The chain that lifts a robot's arm is tensioned by the height of its motor, and this part sets that height. It lies between the flat underside of a plate and the top edge of the motor's bracket, which is 8 mm wide and 58 mm long; two M4 screws pass down through the joint, 22 mm either side of its middle. A 28-link chain of 6.35 mm pitch runs from the motor up to an equal sprocket 50.8 mm above and presses the joint together with up to 610 N. Fitters need to correct the slack at assembly and again as the chain wears, on 40 robots a year. The hull is dry behind the joint, but the joint's front edge faces the chain's cup, which catches and drains the rain that comes in through the chain's slot.

Slack is very sensitive here: with the sprockets 0.1 mm too close, each run can bow about 1.4 mm. A slotted bracket could slip under load, so a solid shim sets the distance. A thicker one lowers the motor and tightens the chain.

The standard shim is 0.5 mm thick, and fitters choose from 0.2 to 1 mm. Going from 0.5 to 1 mm takes up 1 mm of chain wear, about 0.6% of its length.

It covers the bracket's whole top edge, 8 × 58 mm, so 610 N presses it with only 1.4 MPa on average. The chain's tipping pull adds about 14 MPa at the front edge, still little for aluminium. That lets me use plain 5052-H32 sheet, laser-cut and left bare, as this alloy stands rainwater well. Sealant along the front edge, not between the faces, and in the gap that the shim's thickness leaves between the cup's rim and the plate keeps the cup's water out of the hull without altering the height; it is renewed with each change of shim. The two holes are 4.5 mm, clear of the M4 screws.

The part in CadQuery (millimetres):

```python
"""Chain shim."""

import cadquery as cq

CLEAR = {2: 2.4, 2.5: 2.9, 3: 3.4, 4: 4.5, 5: 5.5, 6: 6.6}  # ISO 273 medium
MOTOR_BRACKET_T = 8
MOTOR_BRACKET_HALF = 29
MOTOR_BRACKET_SCREW = 22
SHIM_T = 0.5

# chosen from 0.2 to 1 to set the chain's slack, and thicker as it wears
shim = (
    cq.Workplane("XY")
    .rect(MOTOR_BRACKET_T, 2 * MOTOR_BRACKET_HALF)
    .pushPoints([(0, s * MOTOR_BRACKET_SCREW) for s in (-1, 1)])
    .circle(CLEAR[4] / 2)
    .extrude(SHIM_T)
)

result = shim
```
